Upright steel strips stand before a pile of paper and keep its front edge straight. Each strip is held by two blocks, one on each of two horizontal round bars. Design the block.

- Bar: 19.95 mm diameter, ground and chromed. Its axis is 20 mm behind the strip's back face.
- Strip: 40 mm wide and 5 mm thick, fixed by two M5 × 20 countersunk screws, 20 mm above and below the bar's axis.
- Half the blocks slide along the bar when the sheet width is set. The others are locked in place, and must be movable with a hand tool.
- Neighbouring strips close up until their edges touch.
- Side load when setting: about 100 N, shared by four blocks.
- Paper dust, no regular oiling.
- Quantity: 960 a year.

At 960 a year a block that needs only a saw cut and a few holes is the cheapest. I use bright S235 flat, 40 × 56 mm, cut 30 mm long and zinc-plated. The drawn faces need no milling.

The bore is reamed to 20 mm, which leaves 0.05 mm on the bar. A length of 30 mm, one and a half bar diameters, keeps the block square to the bar. It is also narrower than the 40 mm strip, so the strips can touch.

Half of the 40 mm depth puts the strip's back face 20 mm from the bar's axis, as asked. The two M5 holes are 17 mm deep for 15 mm of screw, and pass the bore with 7.5 mm of metal between.

An M6 thread runs from the bore to the top. A set screw in it locks the fixed blocks; in the sliding ones it stays empty, so all eight are the same part. The upper M5 hole ends right at the edge of this thread, and its drill point breaks through, so the M6 is tapped last. The strip's screw stops 2 mm short of the thread, and the set screw passes it freely.

The part in OpenSCAD (millimetres):

```openscad
// Guide block. The bar runs along z, +y is up, and the strip lies on the +x face.

$fn = 96;
eps = 0.01;

GUIDE_BLOCK = [40, 56, 30];
STRIP_SCREW_SPAN = 40;

deep = GUIDE_BLOCK[0];
high = GUIDE_BLOCK[1];
wide = GUIDE_BLOCK[2];

module guide() {
    difference() {
        cube(GUIDE_BLOCK, center = true);

        cylinder(d = 20, h = wide + 2 * eps, center = true);

        // Turned half a facet, so a flat faces the ends of the screw holes
        rotate([-90, 0, 0])
            rotate([0, 0, 180 / $fn])
                cylinder(d = 6, h = high / 2 + eps);

        for (y = [-STRIP_SCREW_SPAN / 2, STRIP_SCREW_SPAN / 2])
            translate([deep / 2 - 17, y, 0])
                rotate([0, 90, 0])
                    cylinder(d = 5, h = 17 + eps);
    }
}

guide();
```
